- Plain bearing inside a hardened steel servo gear, which turns on a fixed 2 mm hardened pin.
- The gear's bore is 3.0, ground, and 5.15 long. Above it the gear opens to 4.7 across for the last 0.3 mm.
- Radial load: up to about 210 N at stall, for moments, at rest or creeping. Up to 690 rpm with little load.
- Play on the pin shows directly as free play at the steering horn, so it must be as small as will still run.
- The upper end runs against a fixed brass flange. At the lower end the steel gear itself must take the thrust.
- Greased once at assembly, -5 to 50 C, 1,500 a year.

High load at almost no speed, on a hardened pin, suits phosphor bronze. Over the 2 mm bore and some 5.3 mm of length, 210 N makes about 20 MPa.

The wall is 0.5 mm, all that the gear's 3.0 bore leaves round the pin. The outside is 0.01 over that bore for a press fit. Pressing squeezes so thin a wall inwards, so the bore is sized with a ball afterwards, to 2.01. That leaves 0.01 of play.

A flange, 4.0 across and 0.3 thick, drops into the gear's opening. It stops the bush at the right depth, ends level with the gear and gives the brass a bronze face to run on. The body is 5.1 long, 0.05 short of the gear's lower face, so the steel touches first there. It is turned, reamed and parted off the bar, with a small chamfer to start it.

The model, in build123d:

```python
"""Gear bush. Pressed into gear 3 down to its flange, then sized with a ball; z = 0 is the face under the flange."""

from build123d import *

END_PLAY = 0.05
PIN_D = 2
CLOSE_PLAY = 0.01
GEAR_BUSH_D = 3
GEAR_BUSH_FLANGE = 0.3
PRESS = 0.02  # usual press allowance on the diameter; this thin bush takes half of it
BUSH_FLANGE_D = 4
PINION_3_FACE = 3.45
WHEEL_3_FACE = 2
SMALL_BREAK = 0.1
UP = (Align.CENTER, Align.CENTER, Align.MIN)
DOWN = (Align.CENTER, Align.CENTER, Align.MAX)


def level(z):
    return Plane.XY.offset(z)


def rim(part, z):
    """The edges of a part that lie at height z."""
    return [e for e in part.edges() if abs(e.bounding_box().min.Z - z) < 1e-4 and abs(e.bounding_box().max.Z - z) < 1e-4]


length = PINION_3_FACE + WHEEL_3_FACE - GEAR_BUSH_FLANGE - END_PLAY
with BuildPart() as p:
    Cylinder((GEAR_BUSH_D + PRESS / 2) / 2, length, align=DOWN)
    chamfer(rim(p, -length), SMALL_BREAK)
    Cylinder(BUSH_FLANGE_D / 2, GEAR_BUSH_FLANGE, align=UP)
    with Locations(level(-length).reverse()):
        CounterSinkHole((PIN_D + CLOSE_PLAY) / 2, (PIN_D + CLOSE_PLAY) / 2 + SMALL_BREAK, counter_sink_angle=90)

result = p.part
```
